Under a drone's centre plate hangs a battery of 105 × 80 × 22 mm, which slides out to the rear and is held by a 16 mm strap; packs up to 5 mm longer, 4 mm wider and 1.5 mm thicker must also fit. Design its carrier, 30 a year. The datum is the hub's axis at the plate's underside, with +x to the nose. The plate takes M3 screws at x ±19, y ±48, and other screw heads project 1.5 mm below it. The ground is 34 mm down when the drone stands on its feet, with no payload on; an ornament reaches below the feet and needs a raised stand. The ornament's pod starts at x 45. The ornament, or another payload of up to 0.3 kg, fixes from below with M3 screws at x ±27, y ±46.5. Pack and payload together pull down with 19 N, and the pack needs cooling air.

Height is tight. The 22 mm pack lies on a 2 mm floor with 5 mm above it: 1.5 mm to lift it over the rear lip, 1.5 mm for a thicker pack, 0.5 mm of play and 1.5 mm for the screw heads. That makes 29 mm, or 30 mm with the strap, out of 34 mm.

The bay is 85 mm wide and 111 mm long, with its front stop at x 42, just behind the pod. The largest pack so has 1 mm of play in length and width, and 0.5 mm in height as it passes the lip. A bay of 84 × 110 mm with a 2 mm lip would leave it none, and jam it if the print came out 0.3 mm small. The rear wall is only a lip, 1.5 mm high, which the pack is lifted over. The side walls drop toward it, and each has a notch that keeps the strap in place.

Four lugs, 4 mm thick, take the plate screws. Bosses outside the bay hold M3 inserts for the payload, so its pull goes up the walls and never through the pack. Two floor windows, 22 × 38 mm, and openings in the front and sides let air in.

PA12, powder-printed standing on its floor, makes all this in one piece with 2 mm walls.

CAD program (CadQuery, mm):

```python
"""Battery cradle. In the hub's coordinates, with z = 0 under its floor"""

import cadquery as cq

ARM_TOP = 159
ROOT_H = 19
BOTTOM_T = 2
BOTTOM_Z = ARM_TOP - ROOT_H - BOTTOM_T
M3_CLEAR = 3.4
M3_INSERT, M3_INSERT_L = 4, 5
INSERT_ROOM = 1.5  # above each insert, which goes in from below
BATTERY = (105, 80, 22)
BATTERY_FRONT = 42
CRADLE_T, CRADLE_WALL_END, CRADLE_LIP = 2, -32, 1.5  # the lip's height; it is as thick as the walls
BAY_SPARE, BAY_HEADS = (5, 4, 1.5), 1.5  # room for a pack that much longer, wider and thicker, and for the screw heads under the plate
BAY_PLAY = (1, 1, 0.5)  # round the largest pack, for a print that comes out small
BAY_W, CRADLE_HEADROOM = BATTERY[1] + BAY_SPARE[1] + BAY_PLAY[1], CRADLE_LIP + BAY_SPARE[2] + BAY_PLAY[2] + BAY_HEADS
CRADLE_REAR = BATTERY_FRONT - BATTERY[0] - BAY_SPARE[0] - BAY_PLAY[0] - CRADLE_T
CRADLE_SCREW, CRADLE_LUG_T, CRADLE_BOSS_D = (19, 48), 4, 7.8  # the bosses end 0.1 short of the bay
CRADLE_WINDOW, CRADLE_WINDOW_X = (22, 38), (16, -16)
CRADLE_Z = BOTTOM_Z - CRADLE_HEADROOM - BATTERY[2] - CRADLE_T
STRAP_X = -50
STRAP_W = 16
STRAP_SEAT = 12
STRAP_NOTCH = 2
PYLON_X = (-27, 27)
SADDLE_Y = 46.5
ORNAMENT_SCREWS = [(x, s * SADDLE_Y) for x in PYLON_X for s in (-1, 1)]
CRADLE_SCREWS = [(i * CRADLE_SCREW[0], j * CRADLE_SCREW[1]) for i in (-1, 1) for j in (-1, 1)]

inner, front, top = BAY_W / 2, BATTERY_FRONT + CRADLE_T, BOTTOM_Z - CRADLE_Z
bay_end, lip_top = CRADLE_REAR + CRADLE_T, CRADLE_T + CRADLE_LIP
behind, before, flank = STRAP_X - STRAP_W / 2 - 0.5, STRAP_X + STRAP_W / 2 + 0.5, STRAP_SEAT + STRAP_NOTCH

cradle = (
    cq.Workplane("XY", origin=(CRADLE_REAR, 0, 0))
    .box(front - CRADLE_REAR, 2 * (inner + CRADLE_T), top, centered=(False, True, False))
    .edges("|Z")
    .fillet(CRADLE_T)
)
bay = cq.Workplane("XY", origin=(bay_end, 0, CRADLE_T)).box(
    BATTERY_FRONT - bay_end, BAY_W, top, centered=(False, True, False)
)
cradle = cradle.cut(bay)

# The walls fall away past a notch for the strap to a lip, which the pack is lifted over; between the screws they have a window
fall = (
    cq.Workplane("XZ")
    .polyline([
        (CRADLE_WALL_END, top), (CRADLE_REAR, top), (CRADLE_REAR, lip_top), (bay_end, lip_top),
        (behind, flank), (behind, STRAP_SEAT), (before, STRAP_SEAT), (before, flank),
    ])
    .close()
    .extrude(BATTERY[1], both=True)
)
side_windows = (
    cq.Workplane("XY", origin=(0, 0, top / 2 + 1))
    .box(24, 2 * BATTERY[1], top - 14)
    .edges("|Y")
    .fillet(5)
)
front_window = (
    cq.Workplane("XY", origin=(BATTERY_FRONT, 0, top))
    .box(CRADLE_T, 2 * inner - 12, top + 6, centered=(False, True, True))
    .edges("|X")
    .fillet(5)
)
cradle = cradle.cut(fall).cut(side_windows).cut(front_window)

# Air windows in the floor
floor_windows = (
    cq.Workplane("XY")
    .pushPoints([(x, 0) for x in CRADLE_WINDOW_X])
    .box(*CRADLE_WINDOW, CRADLE_T, centered=(True, True, False))
    .edges("|Z")
    .fillet(5)
)
cradle = cradle.cut(floor_windows)

lugs = (
    cq.Workplane("XY", origin=(0, 0, top))
    .pushPoints(CRADLE_SCREWS)
    .circle(5)
    .extrude(-CRADLE_LUG_T)
)
lug_roots = (
    cq.Workplane("XY", origin=(0, 0, top))
    .rarray(2 * CRADLE_SCREW[0], 2 * (CRADLE_SCREW[1] - 2.5), 2, 2)
    .rect(10, 5)
    .extrude(-CRADLE_LUG_T)
)
lug_holes = (
    cq.Workplane("XY", origin=(0, 0, top))
    .pushPoints(CRADLE_SCREWS)
    .circle(M3_CLEAR / 2)
    .extrude(-CRADLE_LUG_T)
)
cradle = cradle.union(lugs).union(lug_roots).cut(lug_holes)

# The walls carry the ornament, so that its load passes the pack by
bosses = (
    cq.Workplane("XY")
    .pushPoints(ORNAMENT_SCREWS)
    .circle(CRADLE_BOSS_D / 2)
    .extrude(M3_INSERT_L + 2 * INSERT_ROOM)
)
insert_holes = (
    cq.Workplane("XY")
    .pushPoints(ORNAMENT_SCREWS)
    .circle(M3_INSERT / 2)
    .extrude(M3_INSERT_L + INSERT_ROOM)
)
cradle = cradle.union(bosses).cut(insert_holes)

result = cradle
```
